- Hood over a balance's weighing cell. It keeps draughts and the field of a nearby 4 kV ionizer off the cell, and carries the main board.
- Datum: midway between two 6.6 mm metal posts with M3 threads, at their tops; x right, y back, z up. Posts at x ±53.
- Cell: x ±32, y -60.5 to 68, up to z 108. It stands in a deck opening, x ±40 and y -64 to 69, which must be covered.
- Neighbours outside: a sill at y -68, a housing wall at y 81.5.
- Main board: underside at z 133.9, M3 screws at (±36, 8) and (±36, 52). Plugging in a cable pushes it forward; allow 30 N.
- Two cable grommets for 16 mm holes in 2 mm panel, at (-19, -20) and (28, -24).
- A leaf spring hangs from a flat ceiling at z 117.5 on M3 screws at (0, -6) and (0, 4), and pushes up with 2.4 N.
- 3,000 a year.

A deep hood with posts on its roof, needed 3,000 times a year, suits die casting. In A380 it also screens the cell electrically, through the metal posts it is screwed to; a plain plastic hood would not.

- **Walls:** 2.5 mm, with 1° of draft inside and out, so they stay even over the 119.5 mm height. The foot clears the sill by 0.5 mm, and the walls clear the cell by about 2 mm at the back.
- **Roof:** 2 mm thick, because the grommets' grooves need that.
- **Leaf screws:** 2 mm would hold few threads. Two bosses on top bring the M3 threads to 6 mm.
- **Board posts:** four, 14.4 mm high and 7.5 mm across at the root. A 30 N push gives 30 / 4 x 14.4 = 108 N mm each, under 3 MPa.
- **Lugs:** one on each side, 3 mm thick, reaches out to its post, so the screws stay outside the hood and can be driven from above.

Holes and threads are drilled and tapped after casting.

The part in OpenSCAD (millimetres):

```openscad
// Cell cover. The brief's datum lies at [0, 268, 40.5] here; the axes point the same way.

$fn = 96;

WALL = 2.5;
CAST_WALL = 3;
DRAFT = 1;
M3 = 3;
CLEAR_M3 = 3.4;
PITCH_M3 = 0.5;
DECK_Z = 40.5;
COVER_X = 46;
COVER_Y = [200.5, 341];
COVER_TOP = 160;
COVER_SCREWS = [[53, 268], [-53, 268]];
GROMMETS = [[-19, 248], [28, 244]];  // the cell's plugs pass them
MAIN_Z = 174.4;
MAIN_SCREWS = [for (s = [1, -1], y = [276, 320]) [s * 36, y]];
HOLDER_SCREWS = [[0, 262], [0, 272]];
RUBBER_HOLE = 16;  // hole in the panel
RUBBER_T = 2;  // panel thickness

eps = 0.01;
ARC_STEPS = 24;  // facets in a quarter turn

function grown(box, by) = [box[0] - by, box[1] + by, box[2] - by, box[3] + by];

function arc(centre, r, from, to) =
    [for (i = [0 : ARC_STEPS])
        let (a = from + (to - from) * i / ARC_STEPS)
        centre + r * [cos(a), sin(a)]];

// Hull of one child at each corner's axis; box is [x0, x1, y0, y1].
module at_corners(box, r) {
    hull()
        for (x = [box[0] + r, box[1] - r], y = [box[2] + r, box[3] - r])
            translate([x, y, 0]) children();
}

// Drafted block with corner radius r at z = 0 and its top edge rounded.
module rounded_block(box, r, h, draft, edge, below = 0) {
    centre = [r - edge / cos(draft) - (h - edge) * tan(draft), h - edge];
    at_corners(box, r)
        rotate_extrude()
            polygon(concat(
                [[0, -below], [r + below * tan(draft), -below]],
                arc(centre, edge, draft, 90),
                [[0, h]]));
}

// Drafted bosses with a fillet around the foot.
module bosses(z, places, d, h, draft, foot) {
    centre = [d / 2 + foot / cos(draft) - foot * tan(draft), foot];
    for (p = places)
        translate([p[0], p[1], z])
            rotate_extrude()
                polygon(concat(
                    [[0, -eps], [centre[0], -eps]],
                    arc(centre, foot, 270, 180 + draft),
                    [[d / 2 - h * tan(draft), h], [0, h]]));
}

// Holes from level z: up for a positive depth, down for a negative one.
module holes(z, places, d, depth) {
    for (p = places)
        translate([p[0], p[1], depth > 0 ? z - eps : z + depth])
            cylinder(d = d, h = abs(depth) + eps);
}

module tapped_holes(z, places, d, pitch, depth) {
    holes(z, places, d, depth);
    holes(z, places, d - pitch, depth + sign(depth) * 3 * pitch);
}

module cover_casting() {
    box = [-COVER_X, COVER_X, COVER_Y[0], COVER_Y[1]];
    x = COVER_SCREWS[0][0];
    y = COVER_SCREWS[0][1];

    difference() {
        translate([0, 0, DECK_Z]) {
            rounded_block(box, 8, COVER_TOP - DECK_Z, DRAFT, 3);
            // screw flange
            at_corners([-x - 5, x + 5, y - 8, y + 8], 3)
                cylinder(r1 = 3, r2 = 3 - CAST_WALL * tan(3), h = CAST_WALL);
        }
        translate([0, 0, DECK_Z])
            rounded_block(grown(box, -WALL), 5.5, COVER_TOP - DECK_Z - RUBBER_T,
                          DRAFT, 1.5, below = eps);
    }
    bosses(COVER_TOP, MAIN_SCREWS, 7.5, MAIN_Z - COVER_TOP, 1.5, 1);
    bosses(COVER_TOP, HOLDER_SCREWS, 7, 4, 3, 1);
}

difference() {
    cover_casting();
    tapped_holes(MAIN_Z, MAIN_SCREWS, M3, PITCH_M3, -8);
    holes(COVER_TOP, GROMMETS, RUBBER_HOLE, -8);
    holes(DECK_Z, COVER_SCREWS, CLEAR_M3, 5);
    tapped_holes(COVER_TOP + 4, HOLDER_SCREWS, M3, PITCH_M3, -7.5);
}
```
